This cover closes a robot cleaner's brush housing from below and is taken off by hand to clear hair. Datum: robot's centre on the floor, front −y, mm.

The housing's plate lies at z 15.5 to 17.5. At x ±40 it has front slots, 12.6 wide, edge at y −5.15, and rear ribs, 10 wide, top z 25.9, rear face y 50.7; behind each rib the plate's edge is notched, 13.8 wide. Two pads under the plate, at x −80 to −72 and 68 to 76, z 12 to 15.5, have their front face at y 49.1. The roller's axis is y 22, z 19.5; its bristles reach radius 20 over x ±59. A loose bearing holder, radius 7.5, lies at x −70 to −82.8 and needs holding up. A belt pulley, radius 11.1, turns at x 80 to 88 and must stay free of dirt; the bearing boss of its shaft, radius 6.6, lies at x 72.6 to 80.3. A rubber lip 1 mm thick goes behind the roller, on four 2.2 screws along y 44.4. The body's underside ahead is at z 10. Sills may push on the front with 31 N. 50,000 a year.

I make it one ABS moulding, because its catches must bend. The mouth is 145 × 39.6 mm, so the roller reaches the floor over its full width. The underside starts at z 10, level with the body, and slopes down to 5.5, so a sill lifts the machine and does not catch the edge.

Two hooks in front pass up through the slots and reach 0.7 mm over the plate at their edge. Behind, two latches snap 0.8 mm over the ribs. Slits beside each latch free a strip of the rear wall, so the latch rocks when its tab is pinched. Hooks and latches do not hold the cover against a push to the rear; the housing's two pads do, 0.1 mm behind its rear wall.

Inside are two troughs with a 2 mm floor, one for roller and one for belt, with a 1.6 mm wall between them against dirt. A hump at the left end covers the bearing holder from below, and a rib under it carries it. Behind the mouth is a flat seat with four holes for the lip.

The part in build123d (millimetres):

```python
"""Guard."""

from math import acos, atan2, cos, degrees, hypot, radians, sin, tan
from build123d import *

def step(at, length, angle):
    """The point that lies `length` from `at` in the direction `angle`."""
    return at[0] + length * cos(radians(angle)), at[1] + length * sin(radians(angle))


SIDES = (-1, 1)
DRAFT = 0.7
SHUT_OFF = 3  # lean of the edges along which the halves of a mould shut on each other
SMALL_CLEAR = 2.5
UNDER = 10
ROLLER = (22, 19.5)
GUARD, GUARD_Z, MOUTH = (-80, 90, -5, 49), 5.5, (-70, 75, 1, 40.6)
LIP_SCREWS = [(x, 44.4) for x in (-63.5, -21, 22, 65)]
LATCHES = (-40, 40)
DECK_Z = 15.5
DECK_END = 76
HOOK_Z, LATCH_Z, LATCH_Y = DECK_Z + 2.1, DECK_Z + 10.5, 50.8  # where the guard catches on the brush housing, here called the deck


def outline(*corners):
    """A sketch through corners (x, y) or (x, y, radius)."""
    points, runs = [Vector(*c[:2]) for c in corners], []
    for k, c in enumerate(corners):
        p, a, b = points[k], (points[k - 1] - points[k]).normalized(), (points[(k + 1) % len(points)] - points[k]).normalized()
        if len(c) > 2 and c[2]:
            half = radians(a.get_angle(b)) / 2
            runs.append([p + a * (c[2] / tan(half)), p + (a + b).normalized() * (c[2] / sin(half) - c[2]), p + b * (c[2] / tan(half))])
        else:
            runs.append([p])
    edges = []
    for run, following in zip(runs, runs[1:] + runs[:1]):
        edges += [Edge.make_three_point_arc(*run)] if len(run) == 3 else []
        edges += [Edge.make_line(run[-1], following[0])] if (run[-1] - following[0]).length > 1e-6 else []
    face = Face(Wire(edges))
    return face if face.normal_at().Z > 0 else -face


def rect(x0, x1, y0, y1, r=0):
    x0, x1 = sorted((x0, x1))
    return outline((x0, y0, r), (x1, y0, r), (x1, y1, r), (x0, y1, r))


def around(at, w, h, r=0):
    return rect(at[0] - w / 2, at[0] + w / 2, at[1] - h / 2, at[1] + h / 2, r)


def disc(at, r):
    return Face(Wire.make_circle(r, Plane((*at, 0))))


def link(a, ra, b, rb):
    """Two circles and the tangents between them."""
    way = degrees(atan2(b[1] - a[1], b[0] - a[0]))
    off = degrees(acos((ra - rb) / hypot(b[0] - a[0], b[1] - a[1])))
    a0, a1, b0, b1 = step(a, ra, way + off), step(a, ra, way - off), step(b, rb, way - off), step(b, rb, way + off)
    return Face(Wire([Edge.make_three_point_arc(a0, step(a, -ra, way), a1), Edge.make_line(a1, b0),
                      Edge.make_three_point_arc(b0, step(b, rb, way), b1), Edge.make_line(b1, a0)]))


def prism(sketch, z0, z1, draft=DRAFT):
    """The sketch, true at z0, extruded to z1; it narrows on the way by the draft."""
    solid = Solid.extrude(sketch.face().moved(Location((0, 0, z0))), (0, 0, z1 - z0))
    if not draft:
        return solid
    sides = [f for f in solid.faces() if abs(f.normal_at().Z) < 0.5]
    return solid.draft(sides, Plane((0, 0, z0), z_dir=(0, 0, z1 - z0)), draft)


def slab(sketch, z0, z1):
    return prism(sketch, z0, z1, 0)


def along_x(sketch, x0, x1, draft=0):
    """A sketch in (y, z), extruded along x."""
    return prism(sketch, x0, x1, draft).moved(Plane.YZ.location)


def cone(at, d, z0, z1, draft=DRAFT):
    """A boss or a cored hole, of diameter d at z0; it narrows toward z1 by the draft."""
    plane = Plane((*at, z0), x_dir=(0.6, 0.8, 0), z_dir=(0, 0, z1 - z0))
    if not draft:
        return Solid.make_cylinder(d / 2, abs(z1 - z0), plane)
    return Solid.make_cone(d / 2, d / 2 - abs(z1 - z0) * tan(radians(draft)), abs(z1 - z0), plane)


def rod(at, d, z0, z1):
    return cone(at, d, z0, z1, 0)


def joined(solids):
    return solids[0].fuse(*solids[1:]).solid()


def guard_side(t):
    return outline((-20, UNDER + t + 4.5), (10, GUARD_Z + t, 20), (60, GUARD_Z + t), (60, 30), (-20, 30))


LIP_SEAT, GUARD_TOP = GUARD_Z + 3.7, DECK_Z - 0.1


def guard_body():
    return (prism(rect(*GUARD, 1), GUARD_TOP, 0, 1) & along_x(guard_side(0), -95, 95)).solid()


TAB_Z, TAB_TOP, TAB_END, LATCH_HALF = GUARD_Z + 0.3, GUARD_Z + 1.7, 56.5, 6.5


def latch_room(x):
    """Plan of a rear latch; it is widest at the guard's top."""
    plan = rect(x - LATCH_HALF, x + LATCH_HALF, GUARD[3] - 1, 60)
    return joined([prism(plan, GUARD_TOP, TAB_Z, SHUT_OFF), prism(plan, GUARD_TOP, 32, 0.55)])


def latch_slits():
    """They free the strip of the rear wall on which a latch rocks."""
    return [prism(around((x + s * (LATCH_HALF + 0.6), GUARD[3] - 0.6), 1.2, 3.2), LIP_SEAT, GUARD_TOP + 1, -SHUT_OFF) for x in LATCHES for s in SIDES]


def guard_latch(x):
    y, top = LATCH_Y, GUARD_TOP
    lever = outline((y + 0.1, TAB_Z), (TAB_END, TAB_Z), (TAB_END, TAB_TOP), (y + 1.5, TAB_TOP), (y + 1.4, top), (y + 1.25, LATCH_Z + 2.6), (y + 0.15, LATCH_Z + 2.6), (y, top))
    barb = outline((y + 0.5, LATCH_Z), (y + 0.5, LATCH_Z + 2.6), (y + 0.15, LATCH_Z + 2.6), (y - 0.9, LATCH_Z + 0.5), (y - 0.9, LATCH_Z))
    return [(along_x(lever, x - 7, x + 7) & latch_room(x)).solid(), along_x(barb, x - 2.5, x + 2.5),
            *[slab(rect(x + s * 3.1, x + s * 6.1, GUARD[3] - 1, y + 1), top - 1.3, top) for s in SIDES]]


x0, x1, y0, y1 = GUARD
top = GUARD_TOP
hump = lambda t: (along_x(disc(ROLLER, 13 - t), -95, x0 + 3) & prism(rect(-89 + t, 0, 11.8 + t, 32.2 - t, 2), top, 0, 1)).solid()
with BuildPart() as guard:
    add([guard_body(), hump(0)])
    for ends in ((x0 + 1.6, DECK_END - 0.6), (DECK_END + 1, x1 - 1.5)):  # one trough for the roller, one for the belt
        hollow = (prism(rect(*ends, y0 + 1.6, y1 - 1.6), top, 0, 1) & along_x(guard_side(2), -95, 95)).solid()
        add(hollow.fillet(0.8, hollow.edges() - hollow.faces().sort_by(Axis.Z)[-1].edges()), mode=Mode.SUBTRACT)
    add([hump(1.6), along_x(link(ROLLER, 6.75, (ROLLER[0], 40), 7.2), 70, 85)], mode=Mode.SUBTRACT)
    add([prism(rect(MOUTH[0] - 1, MOUTH[1] - 1, MOUTH[3], y1 - 1), GUARD_Z + 1, LIP_SEAT),  # seat of the floor lip
         prism(rect(-78, -76, 15, 29), GUARD_Z + 1, ROLLER[1] - 7.5), (prism(rect(-85, -83.2, 14, 30), GUARD_Z, top) & hump(0.8)).solid()])  # under and behind the bearing holder
    add([slab(rect(*MOUTH, 1), 0, 14), *[s for at in LIP_SCREWS for s in (rod(at, 4.6, GUARD_Z, GUARD_Z + 2.1), rod(at, SMALL_CLEAR, GUARD_Z, 12))], *latch_slits()], mode=Mode.SUBTRACT)
    # two square hooks in front; behind, two square latches that rock on their webs when their tabs are pinched
    hook = [(y0 + 1.55, top), (y0, top), (y0, HOOK_Z), (y0 - 0.85, HOOK_Z), (y0 - 0.85, HOOK_Z + 0.5), (y0 + 0.3, HOOK_Z + 2.5), (y0 + 1.4, HOOK_Z + 2.5)]
    add([(along_x(outline(*hook), x - 7, x + 7) & prism(rect(x - 5.85, x + 5.85, -20, 60), top, 30, 1)).solid() for x in LATCHES])
    add([piece for x in LATCHES for piece in guard_latch(x)])

result = guard.part
```
